Design the worm for a robot's wrist joint. Zero is the middle of the wheel, along the worm's axis.

- Bought bronze wheel: module 1.5, 32 teeth, right hand, for a single-start worm. Centre distance 33 mm.
- Two angular contact bearings, 10 × 26 × 8 mm, lie from 20 to 28 mm on either side. The case has one straight 26 mm bore, and the worm goes in from the end.
- Motor shaft, on the negative side: 6 mm with two flats 4 mm apart, which reach in to −31.5 mm. A pressed steel ring, 10 mm long, may surround the coupling next to the bearing.
- Joint torque: 40 N m peak, at 10.5°/s, in short moves.
- It has to help hold the arm with the power off.
- Grease for life. 30 a year.

The centre distance gives the pitch diameter: 2 × 33 − 48 = 18 mm. Over the thread that is 21 mm, which passes through the 26 mm bore. A single start has a lead angle of 4.8°, shallow enough to resist being driven backwards.

At 40 N m the teeth push along the worm with 2 × 40/0.048 = 1,670 N. With the sideways forces, that bends the 14.25 mm root by about 15 N m, or 15,000/284 mm³ = 53 MPa. So wear against bronze decides the material: 42CrMo4, with the thread hardened and polished and the journals ground.

The thread is 28 mm long. Necks of 14 mm, just under the root, let it run out and give the bearings their shoulders.

If it stopped square at ±14 mm, each end would taper off in a sharp 20° wedge, which can cut fingers and, once hardened, chip into the grease. So both ends have a 45° chamfer of 3.5 mm, from the crest down to the neck, which opens the wedge to 65°. That leaves 21 mm of full thread, against the usual (11 + 0.06 × 32) × 1.5 = 19 mm.

The motor's end is a fork with a 4.1 mm slot. Its bottom is round, to spare the corners, and the ring keeps its prongs from spreading. The worm is turned and threaded from heat-treated bar, then slotted.

CAD program (build123d, mm):

```python
"""Wrist worm."""

import math
from collections import namedtuple
from functools import cache
from build123d import *

CASE_HALF = 17
CASE_END = 40
WORM_SEAT = 28
WORM_HALF = 14
FORK_RING = (15, 10)
ENCODER_Z = -10.5
FLANGE_W = 38
MotorFlange = namedtuple("MotorFlange", "width bore dowel")
SMALL_FLANGE = MotorFlange(FLANGE_W, 26, (16.5, 0))
WormJoint = namedtuple("WormJoint", "module teeth worm_d wheel_d wheel_w drum_d side socket_turn half end bearing seat flange gland")
WRIST_GEAR = WormJoint(1.5, 32, 18, 52.5, 14, 68, -1, -90, half=CASE_HALF, end=CASE_END, bearing="7000", seat=WORM_SEAT, flange=SMALL_FLANGE, gland=(-34, ENCODER_Z))
BEARINGS = {"6903": (17, 21.2, 30, 7), "6805": (25, 28.8, 37, 7), "6804": (20, 23.8, 32, 7), "6802": (15, 17.9, 24, 5), "7000": (10, 15.1, 26, 8), "7200": (10, 16.4, 30, 9), "3000": (10, 15.1, 26, 12), "625": (5, 8.5, 16, 5)}
X = Vector(1, 0, 0)
CUT = Mode.SUBTRACT


def turned(*corners, mode=Mode.ADD):
    """Revolves a half section of corners (radius, z) about z. A third number chamfers that corner."""
    points = []
    for before, here, after in zip(corners[-1:] + corners[:-1], corners, corners[1:] + corners[:1]):
        corner = Vector(*here[:2])
        points += [corner + (Vector(*p[:2]) - corner).normalized() * here[2] for p in (before, after)] if len(here) > 2 else [corner]
    with BuildSketch(Plane.XZ) as section:
        Polygon(*[(p.X, p.Y) for p in points], align=None)
    revolve(section.sketch, Axis.Z, mode=mode)


def prism(sketch, way, start, end, mode=Mode.ADD):
    """Extrudes a flat sketch along the axis way, from start to end. The sketch's x and y are the other two axes, in order."""
    plane = {(1, 0, 0): Plane.YZ.offset(start), (0, 1, 0): Plane.XZ.offset(-start), (0, 0, 1): Plane.XY.offset(start)}[tuple(way)]
    extrude(plane * sketch, amount=end - start, dir=way, mode=mode)


def worm_thread(module, pitch_d, half_length):
    """Cuts a right-hand single-start thread of 20 degree flanks about z = 0, with a crest on +x."""
    lead, root, over = math.pi * module, pitch_d / 2 - 1.25 * module, pitch_d / 2 + 1.2 * module
    half = lambda r: lead / 4 + (r - pitch_d / 2) * math.tan(math.radians(20))
    section = Face(Wire.make_polygon([(root, 0, -half(root)), (over, 0, -half(over)), (over, 0, half(over)), (root, 0, half(root))]))
    turn = Solid.sweep(section, Wire([Edge.make_helix(lead, lead, pitch_d / 2)]), is_frenet=True)
    count = math.ceil(half_length / lead + 0.5)
    for k in range(-count, count + 1):
        add(Pos(0, 0, (k - 0.5) * lead) * turn, mode=CUT)


def worm_shoulder(gear):
    return gear.seat - BEARINGS[gear.bearing][3]


def worm_shaft(gear):
    """Both ends of the thread are chamfered down to the neck, so that it runs out blunt."""
    tip, seat, end = gear.worm_d / 2 + gear.module, worm_shoulder(gear), gear.seat + FORK_RING[1] + 2
    with BuildPart() as worm:
        turned((0, -end), (5, -end, 0.5), (5, -seat), (7, -seat), (7, -WORM_HALF), (tip, tip - 7 - WORM_HALF), (tip, WORM_HALF - tip + 7), (7, WORM_HALF), (7, seat), (5, seat), (5, gear.seat, 0.5), (0, gear.seat))
        worm_thread(gear.module, gear.worm_d, WORM_HALF)
        with BuildSketch() as fork:
            with Locations((0, -end)):
                SlotCenterToCenter(17, 4.1, rotation=90)
        prism(fork.sketch, X, -6, 6, CUT)
    return worm.part


@cache
def make_wrist_worm():
    return worm_shaft(WRIST_GEAR)


result = make_wrist_worm()
```
